Rain must not reach the switch under the power button on top of our drone. Design the seal between them; we need 10 a year.

Datum: the switch plunger's axis, at the height of the bezel's ledge. The plunger is 4 mm in diameter, stands through the seal and travels 1 mm down. The ledge surrounds a 12.4 mm square opening centred on the plunger. The wall round the ledge is 20.8 mm wide. Its straight rear edge lies 10.2 mm behind the axis, with 1.4 mm corners. The rest is an ellipse with half axes of 10.4 across and 19.4 lengthwise, centred 6 mm behind the axis.

The button's underside is 2.1 mm above the ledge at rest. A 6 mm boss on it, round the plunger, will be made to touch your seal. The seal works outdoors from 0 to 40 °C and must not hold the button down.

The seal has to close a square opening and still let the plunger move 1 mm. A flat membrane does both, so I cut it by laser from EPDM sheet, which stands weather and needs no mould or die.

The outline follows the ledge's wall with up to 0.1 mm of play: 20.6 mm wide and 23.45 mm long. That leaves about 4 mm of rim to bond at the rear, 3.6 mm beside the plunger, and about 1.6 mm at the opening's front corners.

The hole is 3.6 mm. On the 4 mm plunger it stretches by 11% and grips without a clip.

Pressed, the button leaves 1.1 mm above the ledge, so 0.8 mm sheet keeps 0.3 mm clear. Between the boss and the opening's edge 3.2 mm of rubber is free. A 1 mm stroke lengthens it by about 5%, which is an easy stretch for EPDM.

The model, in CadQuery:

```python
"""Button seal. Its rim is bonded to the bezel's ledge, and its hole grips the switch's plunger.."""

import math

import cadquery as cq

PLAY = 0.2
BUTTON_Y, BUTTON_W, BUTTON_LENGTH, BUTTON_GAP = 33, 24, 26, 2
SEAL_T = 0.8
SEAL_HOLE = 3.6


def button_outline(grow=0.0):
    radius = BUTTON_W / 2 + grow
    height = BUTTON_LENGTH - 5 + grow
    centre_y = BUTTON_Y + 5
    bottom = BUTTON_Y - grow / 2
    corner = 3 + grow

    # the ellipse's parameter where the corner's arc touches it
    t = 0.0
    for _ in range(30):
        norm = math.hypot(height * math.cos(t), radius * math.sin(t))
        t = math.asin((bottom + corner - centre_y) / (height - corner * radius / norm))
    norm = math.hypot(height * math.cos(t), radius * math.sin(t))
    side_x, side_y = radius * math.cos(t), centre_y + height * math.sin(t)
    corner_x = side_x - corner * height * math.cos(t) / norm

    angle = math.degrees(t)
    return (
        cq.Workplane("XY")
        .moveTo(-corner_x, bottom)
        .lineTo(corner_x, bottom)
        .tangentArcPoint((side_x, side_y), relative=False)
        .ellipseArc(radius, height, angle, 90)
        .ellipseArc(radius, height, 90, 180 - angle)
        .tangentArcPoint((-corner_x, bottom), relative=False)
        .close()
    )


BUTTON_CENTRE = BUTTON_Y + BUTTON_LENGTH / 2 - 2

result = (
    button_outline(1.5 * PLAY - BUTTON_GAP)
    .extrude(SEAL_T)
    .translate((0, -BUTTON_CENTRE, 0))
    .cut(cq.Workplane("XY").circle(SEAL_HOLE / 2).extrude(SEAL_T))
)
```
